A breaker's rainproof lid is a folded 3 mm stainless roof on a flat flange. This is the wall that closes its rear long side. Sizes are from the middle of the wall's foot, seen from outside.

- The foot stands on the flange. The roof's edge butts against the wall's inner face.
- The roof's outer line is 90.5 mm high at ±320, 126.5 at ±116, 107 at ±103, and level between. Its bends have 6 mm radius outside, and 3 mm in the two valleys.
- A breather boss, Ø40 with an M20 × 1.5 through thread, sits outside, 60 mm left and 61 up. It must open into the lid.
- Inside, 92 mm left and 14.7 up, a Ø26 buffer socket pushes outward. It stops 30 J in 12 mm.
- Inside, 80 mm right at the same height, a spring lug pulls inward with 650 N.
- 10,000 operations, outdoors, IP54.
- Yearly need: 600.

The wall has to close the roof's profile and take the blows of the buffer. A flat plate can do both, so it is laser-cut from 6 mm 304 sheet and needs no folding. It welds to the roof and flange, which are stainless too.

Its outline follows the roof's outer face, bend radii included, so the wall covers the roof's cut edge and one seam runs round the outside.

The buffer's mean force is 30 / 0.012 = 2,500 N. Round its socket, a 3 mm sheet like the roof's would see only 2,500 / (π × 26 × 3) = 10 MPa in shear. Bending is far worse. The socket's lower edge lies less than 2 mm above the foot, but the push acts 14.7 mm above the flange's seam. Taken as a strip held at the flange and at the roof, 107 mm up, the sheet has a moment of 2,500 × 14.7 × (92.3 / 107)² = 27,300 N·mm at the seam. Spread over 26 + 2 × 14.7 = 55 mm, that is 6 × 27,300 / (55 × 3²) = 330 MPa at 3 mm, and 304 yields at about 210.

So a 3 mm wall would yield beside the socket. This one is 6 mm thick, and the same sum gives 83 MPa. The added 3 mm lies on the outside, so roof and socket keep their places. The breather boss stands on the outer face, and its designer is asked to set it 3 mm further out.

The one hole is Ø20, as wide as the breather's thread, and lets the boss open into the lid.

The outer edges are broken by 0.3 mm for the hands. The foot is left sharp, as it lies in a seam.

The model, in build123d:

```python
"""Lid back."""

from math import radians, tan
from build123d import *

EDGE_BREAK = 0.3  # dressed onto the sheet's cut edges where a hand meets them
TANK_H = 364
FLOOR_T = 3
RAIL_H = 37
TANK_Z = RAIL_H + FLOOR_T
RIM_Z = TANK_Z + TANK_H
FLANGE_T = 4
GASKET_T = 3
LID_L = 640
LID_T = 3
BACK_T = 6  # the buffer's blows would bend 3 mm past its yield; the wall grows outward from its inner face
LID_Z = RIM_Z + FLANGE_T + GASKET_T + LID_T
EAVE_Z, VALLEY_Z, VALLEY_X, RIDGE_X = 504.5, 521, 103, 116
LEAN = 10
VENT_X = -60
VENT_Z = 475


def slope_z(x):
    return EAVE_Z + (LID_L / 2 - abs(x)) * tan(radians(LEAN))


def outline(points, plane=Plane.XY):
    """A polygon through (x, y) or (x, y, corner radius)."""
    with BuildSketch(plane) as sketch:
        Polygon(*[p[:2] for p in points], align=None)
        for x, y, radius in (p for p in points if len(p) == 3):
            fillet(sketch.vertices().sort_by_distance((x, y, 0))[0], radius)
    return sketch.sketch


def mirrored(half):
    """The points of an outline's right half, followed by those of its left."""
    return half + [(-x, *rest) for x, *rest in half[::-1]]


def lid_line(foot):
    return mirrored([(LID_L / 2, foot - LID_Z), (LID_L / 2, EAVE_Z - LID_Z), (RIDGE_X, slope_z(RIDGE_X) - LID_Z), (VALLEY_X, VALLEY_Z - LID_Z)])


edge = EDGE_BREAK
edge = edge
vent = True

line = lid_line(LID_Z)
bends = [(x, z, LID_T if abs(x) == VALLEY_X else 2 * LID_T) for x, z in line[1:-1]]
with BuildPart() as side:
    extrude(outline([line[0], *bends, line[-1]]), BACK_T)
    if edge:
        chamfer(side.edges().group_by(Axis.Z)[-1].sort_by(Axis.Y)[1:], edge)  # its foot lies in a seam
    if vent:
        with Locations((VENT_X, VENT_Z - LID_Z)):
            Hole(10)

result = side.part
```
